- One of a pair, 18 mm apart, that guides the sprung nose of a screwdriver up and down.
- Heights from the nose's lower end, with the nose fully out: the seat in the nose holder is 8 mm in bore, from 94 to 105. The guide above has plain bronze bushes for 8 mm, between 218 and 260.
- The nose moves up 72 mm in every cycle, and a return spring of 10.9 mm inside diameter surrounds the part.
- A washer, 12 mm across, must sit on its upper end and stop the nose on the guide's top face.
- The holder can be reached from below.
- Side pull from a hose: about 20 N per pair at the holder.
- PVC and steel swarf.
- 240 a year.

Bronze bushes and swarf call for a hard, ground surface, so I use 8 mm hardened shafting and leave its running surface as bought. Only the ends are worked: faced, chamfered 0.5 mm and tapped.

The length is 166 mm, from the seat's floor at 94 to the guide's top at 260. The washer on the upper end then meets the guide just as the nose is fully out.

With 113 mm free between holder and guide, 10 N per rod gives 10 × 113 / 50 mm³ = 23 MPa. As a plain cantilever it would bend about 0.11 mm, and the pair does no better: both rods slide in the guide, so the holder can tilt with them. The rod's bend inside the 42 mm guide adds up to 0.04 mm.

Each end has an M4 thread 12 mm deep, in the softer core. The lower one pulls the rod into its seat and the upper one holds the washer. Both ends are alike, so the rod cannot be fitted the wrong way round.

The part in OpenSCAD (millimetres):

```openscad
// Nose rod, drawn upward from its own lower end, which is at height 94 in the brief.

$fn = 96;

PITCH = 0.7;  // M4 coarse
ROD_D = 8;
ROD_Z = [94, 260];
ROD_THREAD = 12;

eps = 0.01;
length = ROD_Z[1] - ROD_Z[0];

// A profile of [diameter, z], revolved about z.
module turned(points) {
    rotate_extrude()
        polygon([for (p = points) [p[0] / 2, p[1]]]);
}

module hole(d, depth) {
    translate([0, 0, -eps])
        cylinder(d = d, h = depth + eps);
}

// Blind thread, drilled three pitches deeper.
module tapped(d, pitch, depth) {
    hole(d, depth);
    hole(d - pitch, depth + 3 * pitch);
}

module nose_rod() {
    d = ROD_D;
    difference() {
        turned([[0, 0], [d - 1, 0], [d, 0.5], [d, length - 0.5], [d - 1, length], [0, length]]);
        tapped(4, PITCH, ROD_THREAD);
        translate([0, 0, length])
            mirror([0, 0, 1])
                tapped(4, PITCH, ROD_THREAD);
    }
}

nose_rod();
```
